Cross beam on which a pellet printer's extruder head travels from side to side.

- Datum: machine's middle for x; the beam's front face for y; the top of the carriages it rests on for z.
- Ends: it lies on a carriage at each side, y 0 to 40, and is bolted to upright brackets on its front face, with M8 screws at x ±716, z 20 and 60.
- Front: a guide rail 1370 mm long, centred on z 60, with M5 screws every 120 mm; a position sensor at z 20.
- Back: a cable shelf and a cable arm on M5 screws, at z 20 and 60.
- Loads: head 200 N at y -90; print drag 150 N at the nozzle, 285 mm below z 0.
- A probe on the head maps the bed before each print.
- Room: up to x ±753, where a cable chain and cable supports pass.
- 120 a year.

All the screws lie on two lines, z 20 and z 60, on both faces. A stock slotted profile of 40 x 80 mm, set upright, has its slots exactly there and would need no drilling, but it is too soft in torsion. So the beam is a steel tube of 80 x 40 x 5 mm, S235, sawn to 1480 mm and tapped on the same two lines. The sensor's M4 holes are at x 659 and 679.

The tube is straightened to 0.5 mm, and 1 mm is milled off its front, so that the rail lies flat and 4 mm of wall is left for the threads. The front is oiled, and the rest painted. At 39 mm deep, the beam brings the cable shelf and arm 1 mm forward, which their chains take up. It weighs 11 kg, 5 more than the profile would, and the carriages' drive must be set for that. A cable tie mount on the back, at x 620, finds no slot to twist into: a stick-on one is asked of the wiring's designer.

Upright, its larger stiffness acts against the head's weight. The section has about 73 cm⁴ that way, so 200 N at the middle gives 200 x 1432³ / (48 x 210,000 x 730,000) = 0.08 mm of sag. The probe rides on the same beam, so the bed map takes most of that in.

Drag at the nozzle, 325 mm below the beam's middle, twists it with 150 x 0.325 = 49 N m. The head's weight, 110 mm in front, adds 22. If one end takes it all, its two M8 screws, 40 mm apart, see 1.8 kN. Their 4 mm of thread in the wall has about 67 mm² in shear, and yields at 67 x 136 = 9 kN. So they are tightened to 10 N m only, which clamps with about 6 kN. The rail's M5 screws have about 40 mm² there, which yields at 40 x 136 = 5.4 kN: they get 4.5 N m, not the 9 usual on steel, and clamp with about 4.5 kN each.

That twist is what rules out the slotted profile. Its slots leave only the cell in its middle closed, which gives about 11 cm⁴ in torsion. Drag at midspan would turn it by 48,750 x 1432 / (4 x 26,000 x 110,000) = 0.006 rad and swing the nozzle 2 mm, as much as its bore, and the bed map corrects heights only. The tube is closed all round: with 56 cm⁴ and a shear modulus of 80,000, it lets the nozzle swing 0.13 mm.

At 1480 mm the beam runs 24 mm past the bracket screws and keeps 13 mm from the cable chain and supports.

The part in FreeCAD (millimetres):

```python
"""X beam, drawn along z from its left end. Its front face is x = -20, and its underside, z 0 in the brief, is y = -40."""

import FreeCAD as App
import Part
from FreeCAD import Vector

SIDES = FRONT, BACK = (-1, 1)
X_BEAM_L = 1480
TUBE_W, TUBE_H, TUBE_WALL, MILLED = 40, 80, 5, 1  # the stock tube, and what is milled off its front
LOW, HIGH = -20, 20  # the two lines of screws, z 20 and 60 in the brief
THREADS = [  # face, diameter, and places along and up the beam from its middle
    (FRONT, 8, [(s * 716, y) for s in SIDES for y in (LOW, HIGH)]),  # brackets
    (FRONT, 5, [(x, HIGH) for x in range(-660, 661, 120)]),  # guide rail
    (FRONT, 4, [(659, LOW), (679, LOW)]),  # position sensor
    (BACK, 5, [(-560, HIGH), (0, HIGH), (560, HIGH)]),  # cable shelf
    (BACK, 5, [(-657, LOW), (-657, HIGH)]),  # cable arm
]


def rounded_bar(w, h, radius, length):
    """A bar about the z axis, with its long edges rounded."""
    body = Part.makeBox(w, h, length, Vector(-w / 2, -h / 2, 0))
    upright = [e for e in body.Edges if abs(e.BoundBox.ZLength - length) < 0.01]
    return body.makeFillet(radius, upright)


def milled_tube(length):
    """A steel tube with its front milled flat. Tapped holes are drawn at their thread's major diameter."""
    inside = rounded_bar(TUBE_W - 2 * TUBE_WALL, TUBE_H - 2 * TUBE_WALL, TUBE_WALL, length)
    body = rounded_bar(TUBE_W, TUBE_H, 2 * TUBE_WALL, length).cut(inside).translated(Vector(-MILLED, 0, 0))
    body = body.cut(Part.makeBox(TUBE_W, 2 * TUBE_H, length, Vector(-1.5 * TUBE_W, -TUBE_H, 0)))

    cuts = []
    for face, d, places in THREADS:
        for x, y in places:
            cuts.append(Part.makeCylinder(d / 2, TUBE_W, Vector(0, y, length / 2 + x), Vector(face, 0, 0)))
    return body.cut(cuts).removeSplitter()


length = X_BEAM_L

result = milled_tube(length)
Part.show(result)
```
